What stops the lift at the top if its switches fail? A part on the end of each of two fixed guide posts, which is yours to design; 400 a year.

The post is 25 mm thick and ends flat, with an M8 thread 20 mm deep. A carriage slides up it. Round the post the carriage has a well, 35 mm in bore, whose floor has a 27 mm hole for the post. This floor must come to rest level with the post's end.

At peak the lift pushes up with 17 kN, shared by both posts. With the carriage at its lowest, a deck passes 12 mm above the post's end, and nothing may touch it. The part must come off for service. The hall is dry.

A plain disc screwed on the post's end does the job, because neither disc nor carriage turns and so nothing can wedge. At 33 mm it enters the 35 mm well with 1 mm all round and overlaps the floor's 27 mm hole by 3 mm. That ring has 283 mm², so 8.5 kN presses with 30 MPa.

The deck leaves 12 mm of height. A cap head on top of a disc this thick would strike it, so the disc is 8 mm thick with a 90° countersink, 18 mm wide, for a flush M8 screw. Below the cone 3.5 mm of straight hole remain. The screw carries 8,500/36.6 = 232 MPa.

I laser-cut it from S235, then drill and countersink it, tumble off the burrs and zinc plate it.

The part in FreeCAD (millimetres):

```python
"""Stop washer. The lift's upper stop. Neither it nor the carriage turns, so that they cannot wedge."""

import FreeCAD as App
import Part
from FreeCAD import Vector

CLEAR = {3: 3.4, 4: 4.5, 5: 5.5, 6: 6.6, 8: 9, 10: 11}
SINK = {6: 13.6, 8: 18}  # countersinks for ISO 10642
STOP_THREAD = (8, 20)
STOP_WASHER_D = 33
STOP_WASHER_T = 8

washer = Part.makeCylinder(STOP_WASHER_D / 2, STOP_WASHER_T)
hole = Part.makeCylinder(CLEAR[STOP_THREAD[0]] / 2, STOP_WASHER_T + 2, Vector(0, 0, -1))
washer = washer.cut(hole)

# 90 degree countersink: the full cone is as deep as its radius
sink_r = SINK[STOP_THREAD[0]] / 2
sink = Part.makeCone(0, sink_r, sink_r, Vector(0, 0, STOP_WASHER_T - sink_r))
washer = washer.cut(sink)

result = washer
Part.show(result)
```
